Hot R134a leaves a compressor that floats on soft rubber and turns at 47.5 Hz. The next fitting, a tee, is held firmly. The line between them has to live with that movement for years.

Zero is the bottom of the compressor's outlet socket, on the compressor's axis; y points outdoors and z up. The socket faces up. The tee's socket bottom is at x 22, y -17, z 163.5, and the pipe enters it travelling towards -x. Both are copper sockets for 7.94 mm tube, 8 mm deep, brazed.

Keep clear by 10 mm or more of:
- the compressor's shell, radius 54 round the axis, up to z -22
- the fan's blades, which begin at x 82
- a mounting stud at x 65, y 37.5, with its tip at z -221.5
- the partition, y -38 at the tee's height and further off below
- the outdoor cover at y 61.

The works test is 30 bar. Annual quantity: 3,000.

A short pipe would be stiff, and the compressor's sway would work its brazed joints. I therefore use length as the spring: about 840 mm of soft copper tube between sockets only 166 mm apart.

The pipe rises from the compressor, crosses over, drops 275 mm beside the shell, turns under and climbs 365 mm to the tee. Five 90° bends share one 16 mm radius, so one mandrel tool makes them all.

The two long legs stand at x 67, between shell and fan, with about 11 mm to each at the closest. The bottom of the loop passes 16 mm above the mounting stud.

I estimate two natural frequencies near 31 Hz and the next above 55 Hz, to either side of the compressor's 47.5 Hz. This is still to be tested.

The tube is 7.94 x 0.7 mm. Pressure asks little of it: 3.0 x 6.54 / (2 x 0.7) = 14 MPa at 30 bar, against a tensile strength of about 220 MPa.

The part in CadQuery (millimetres):

```python
"""Discharge pipe. Its loop is tuned soft: two modes near 30 Hz and the next above 55, to both sides of the compressor's 48.

Drawn from the case's datum, with the axes as in the brief: the bottom of the compressor's outlet socket, the brief's zero, is at (-112, 138, 281.5).
"""

import math

import cadquery as cq

HEAVY = 1.5
FLANGE = 20
BOTTOM = FLANGE
TUBE = 7.94
SOCKET = 8
COMPRESSOR_AT = (-112, 138)
MOUNT_HEIGHT = 16
DISCHARGE_TOP = 252
LINE_PIPE = (TUBE, 0.7, 16)
TEE_LENGTH = 26
DISCHARGE_LEG, DISCHARGE_RISER, DISCHARGE_LOW, DISCHARGE_ARCH, DISCHARGE_HIGH = (-45, 167), (-45, 121), 80, 355, 445
DISCHARGE_TEE_X = -95


def bent_path(corners, radius):
    """A line through the corners, each a right angle rounded to the radius."""
    points = [cq.Vector(*corner) for corner in corners]
    edges = []
    start = points[0]
    for before, corner, after in zip(points, points[1:], points[2:]):
        back = (before - corner).normalized()
        ahead = (after - corner).normalized()
        bend_start = corner + back * radius
        bend_middle = corner + (back + ahead) * (radius * (1 - math.sqrt(0.5)))
        bend_end = corner + ahead * radius
        edges.append(cq.Edge.makeLine(start, bend_start))
        edges.append(cq.Edge.makeThreePointArc(bend_start, bend_middle, bend_end))
        start = bend_end
    edges.append(cq.Edge.makeLine(start, points[-1]))
    return cq.Wire.assembleEdges(edges)


def bent_pipe(corners, d, wall, radius):
    """A pipe that sets out along z from the first corner."""
    return (
        cq.Workplane("XY", origin=corners[0])
        .circle(d / 2)
        .circle(d / 2 - wall)
        .sweep(bent_path(corners, radius))
    )


def upright(xy, *heights):
    return [(*xy, z) for z in heights]


DISCHARGE_END = (*COMPRESSOR_AT, BOTTOM + HEAVY + MOUNT_HEIGHT + DISCHARGE_TOP - SOCKET)
TEE_STOP = TEE_LENGTH / 2 - SOCKET
DISCHARGE_RUN = [DISCHARGE_END, *upright(COMPRESSOR_AT, DISCHARGE_ARCH), *upright(DISCHARGE_LEG, DISCHARGE_ARCH, DISCHARGE_LOW),
                 *upright(DISCHARGE_RISER, DISCHARGE_LOW, DISCHARGE_HIGH), (DISCHARGE_TEE_X + TEE_STOP, DISCHARGE_RISER[1], DISCHARGE_HIGH)]

result = bent_pipe(DISCHARGE_RUN, *LINE_PIPE)
```
